A light beam across a conveyor tells its scale when a carton arrives or leaves. This arm holds one sensor at the left end of a side rail, seen from outside. Datum: the right-hand of two M6 threads in the rail's outer face; the other is 33 mm to the left, level with it.

- The sensor is 28 × 22 × 12 mm, fixed through its upper face by two M3 screws 18 mm apart. It may tilt about its beam.
- The lens belongs 154 mm left and 72 mm above the datum, with the sensor's middle 15 mm out from the rail's face.
- For flat cartons the beam must go at least 25 mm lower.
- Nothing may stand inside the rail's face or before the lens.
- A hand may lean on the end with 50 N.
- Cartons and sleeves rub along it.
- 400 a year.

Rubbing would soon wear a coat off, so the arm is 4 mm stainless 304, laser cut and folded once, without paint.

A tab of 50 × 53 takes the two rail screws. From it an angle section runs up toward the end of the conveyor: a 16 mm web along the rail and a 22 mm flange pointing outward. With 50 N pressing down on the end, this angle sees 50 × 143 / 157 = 46 MPa where it leaves the tab; the 157 mm³ allow for its round bend and for its bending sideways as well. The bare flange beyond the web, 14 × 4 mm, sees 50 × 33 / 37.3 = 44 MPa. 304 yields above 200 MPa, so both hold.

The sensor hangs under the flange. The web stops at 160 mm, just short of the sensor, because it would otherwise stand before the lens. Only the flange runs on, to 193.

One screw is the pivot, in a round hole. The other sits in a slot with 6 mm of travel, square to the line between them. That turns the arm by about 10° and lowers the beam by some 29 mm.

Two more free corners would catch the sleeves that rub along the arm if they were square: the flange's at the heel, 22 mm out from the rail, and the web's lower one at 160 mm. Both are rounded to 3 mm, like those at the flange's end.

The model, in CadQuery:

```python
"""Left eye arm."""

import math
import cadquery as cq

ARM_TILT = 17
ARM_T = 4
ARM_L, ARM_WEB_L, ARM_WEB, ARM_FLANGE, ARM_TAB, ARM_R = 193, 160, 16, 22, (50, 53), 6
ARM_PIVOT, ARM_PITCH, ARM_SLOT = (9, -34), 33, 6
ARM_SCREWS = [
    (ARM_PIVOT[0] + x * math.cos(math.radians(ARM_TILT)), ARM_PIVOT[1] - x * math.sin(math.radians(ARM_TILT)))
    for x in (0, ARM_PITCH)
]
EYE, EYE_AT, EYE_PITCH = (28, 12, 22), 177, 18
CLEARANCE = {3: 3.4, 4: 4.5, 6: 6.6, 8: 9, 10: 10.5}
WIDE_CLEARANCE = {6: 7}
CORNER_R = 3  # on sheet corners that stand free

EYE_OUT = ARM_T + EYE[2] / 2


def make_right_eye_arm():
    """The right arm, which is mirrored below into the left one.

    Along x from its heel, y up, z away from the side rail. The origin is at the heel,
    level with the flange's top; the brief's datum is the pivot, at ARM_PIVOT (x = -9 once mirrored).
    Drawn level: on the rail, the far end is turned up by ARM_TILT.
    """
    wide, high = ARM_TAB
    # folded sheet, inside radius ARM_T
    angle = (
        cq.Workplane("YZ")
        .moveTo(-ARM_WEB, 0)
        .lineTo(-2 * ARM_T, 0)
        .tangentArcPoint((0, 2 * ARM_T), relative=False)
        .lineTo(0, ARM_FLANGE)
        .lineTo(-ARM_T, ARM_FLANGE)
        .lineTo(-ARM_T, 2 * ARM_T)
        .tangentArcPoint((-2 * ARM_T, ARM_T), relative=False)
        .lineTo(-ARM_WEB, ARM_T)
        .close()
        .extrude(ARM_WEB_L)
        .edges("|Y and <X and >Z")  # the flange's corner at the heel
        .fillet(CORNER_R)
    )
    flange_end = (
        cq.Workplane("XY", origin=(ARM_WEB_L, -ARM_T, 2 * ARM_T))
        .box(ARM_L - ARM_WEB_L, ARM_T, ARM_FLANGE - 2 * ARM_T, centered=False)
        .edges("|Y and >X")
        .fillet(CORNER_R)
    )
    tab = (
        cq.Workplane("XY")
        .polyline([
            (0, -2 * ARM_T), (0, -high), (wide, -high),
            (wide, -ARM_WEB), (ARM_WEB_L, -ARM_WEB), (ARM_WEB_L, -2 * ARM_T),
        ])
        .close()
        .extrude(ARM_T)
        .edges("|Z")
        .edges("not(>X or >Y)")
        .fillet(ARM_R)
    )
    pivot_hole = cq.Workplane("XY").pushPoints([ARM_SCREWS[0]]).circle(CLEARANCE[6] / 2).extrude(ARM_T)
    # sets the height of the beam
    slot = (
        cq.Workplane("XY", origin=(*ARM_SCREWS[1], 0))
        .transformed(rotate=(0, 0, 90 - ARM_TILT))
        .center(ARM_SLOT / 2, 0)
        .slot2D(ARM_SLOT + WIDE_CLEARANCE[6], WIDE_CLEARANCE[6])
        .extrude(ARM_T)
    )
    eye_holes = (
        cq.Workplane("XZ")
        .pushPoints([(EYE_AT + s * EYE_PITCH / 2, EYE_OUT) for s in (-1, 1)])
        .circle(CLEARANCE[3] / 2)
        .extrude(ARM_T)
    )
    # the web's lower corner belongs to angle and tab, so it is rounded once they are one
    web = angle.union(tab).edges("|Z and >X").edges("<Y").fillet(CORNER_R)
    return web.union(flange_end).cut(pivot_hole).cut(slot).cut(eye_holes)


result = make_right_eye_arm().mirror("YZ")
```
